A servo motor stands shaft-down on four cast posts inside a robot's arm, and this part connects the two and lets the belt be tensioned. Taking the post tops and the shaft's axis as datum, the posts have M4 threads at x = ±20, y = ±39 mm; the motor's face must lie 6 mm above them, with a 50 mm pilot 3 high and four M5 screws on a 70 mm circle at 45°. The belt pulls toward +x with up to 123 N, is about 34 mm wide over both runs near the motor, and has its top edge only 1 mm below the post tops, while the pinion's 34 mm flange rises above them; the motor must shift 2 mm either way along x. Quantity: 300 a year.

The motor's height already fixes a 6 mm spacing, so a flat plate of that thickness does the whole job. Laser-cut S235 costs little at this size and takes M5 threads directly; in softer aluminium 6 mm of thread would be short. Zinc plating keeps off rust.

The plate is 64 × 92 mm. Four slots with 5 mm of travel let it slide on the posts until the belt is tight. The belt sets the motor's place, so the pilot hole is a loose 50.6 mm.

From that hole a mouth 38 mm wide opens toward +x. The belt and the pinion's flange then lie under open space everywhere, and a belt that flutters can't rub on steel 1 mm above it. Between mouth and motor threads 3 mm of metal remain.

CAD program (CadQuery, mm):

```python
"""Lift motor plate."""

import cadquery as cq

CLEARANCE = {3: 3.4, 4: 4.5, 5: 5.5, 8: 9}
PLATE = 6
PLATE_RADIUS = 4
LIFT_MOTOR = dict(pilot=50, circle=70, screw=5)  # 200 W with brake
LUG_Y = 39
SLOT_TRAVEL = 5
PILOT_GAP = 0.6
LIFT_POST_PITCH = 40
PLATE_WIDTH = 92
LIFT_PLATE_LENGTH = 64
BELT_MOUTH = 38

motor = LIFT_MOTOR
length = LIFT_PLATE_LENGTH
screw_pitch = LIFT_POST_PITCH
mouth = BELT_MOUTH

plate = (
    cq.Workplane("XY")
    .box(length, PLATE_WIDTH, PLATE, centered=(True, True, False))
    .edges("|Z")
    .fillet(PLATE_RADIUS)
    .faces(">Z")
    .workplane(origin=(0, 0, PLATE))
    .hole(motor["pilot"] + PILOT_GAP)
    .faces(">Z")
    .workplane(origin=(0, 0, PLATE))
    .moveTo(length / 2, 0)
    .rect(length, mouth)
    .cutThruAll()
    .faces(">Z")
    .workplane(origin=(0, 0, PLATE))
    .polarArray(motor["circle"] / 2, 45, 360, 4)
    .hole(motor["screw"])
    .faces(">Z")
    .workplane(origin=(0, 0, PLATE))
    .rarray(screw_pitch, 2 * LUG_Y, 2, 2)
    .slot2D(SLOT_TRAVEL + CLEARANCE[4], CLEARANCE[4])
    .cutThruAll()
)

result = plate
```
